- Pushes a bell crank from a crankshaft to raise the load of a warehouse robot; one on each side, 1,200 a year.
- Datum: crank pin axis. The bell crank's pin is parallel to it, 151 mm away. Both pins are 20 mm.
- Bushes are the flanged, lined type used throughout the machine: 23 outside, barrel 10 long, flange 30 × 1.5.
- The rod moves between the crank's face and the bell crank's face, which are 16.7 mm apart. One flange rubs on each.
- Compression of 4.4 kN laden, 6.5 kN if the lift jams at mid-stroke. Slow swinging, no greasing.

At these loads a flat bar is enough. I cut it by laser from 12.7 mm S355, ream the two bush holes and zinc plate it. A forging would save a little weight and need a die.

Thickness follows from the gap: 16.7 less a flange and 0.5 mm of play on either side. It also covers the bush's 10 mm barrel. Laden, the lining sees 4,400 / (20 × 10) = 22 MPa, modest for slow motion.

The eyes are 38 across and leave 7.5 mm round each bush, so pressing it in does not stretch the eye. The 24 mm shank carries 6.5 kN at 21 MPa. Buckling is no concern, as the Euler load over 151 mm is above 300 kN.

Fillets of 15 mm lead from shank to eye. Both holes have 1.2 mm chamfers on each face, which clear the radius under the bush's flange and let either face take it.

The part in OpenSCAD (millimetres):

```openscad
// Connecting rod.

$fn = 96;

BUSH_D = 23;
BUSH_LEAD = 1.2;
EYE = 19;
ROD_L = 151;
LINK_T = 12.7;
ROD_SHANK = 24;
FILLET = 15;
eps = 0.01;

module outline() {
    offset(r = -FILLET) offset(delta = FILLET) {
        translate([0, -ROD_SHANK / 2]) square([ROD_L, ROD_SHANK]);
        for (x = [0, ROD_L]) translate([x, 0]) circle(EYE);
    }
}

// Bore with a chamfered lead at both mouths.
module bush_bore() {
    r = BUSH_D / 2;
    mouth = r + BUSH_LEAD + eps;
    rotate_extrude()
        polygon([
            [0, -eps],
            [mouth, -eps],
            [r, BUSH_LEAD],
            [r, LINK_T - BUSH_LEAD],
            [mouth, LINK_T + eps],
            [0, LINK_T + eps]
        ]);
}

difference() {
    linear_extrude(LINK_T) outline();
    for (x = [0, ROD_L]) translate([x, 0, 0]) bush_bore();
}
```
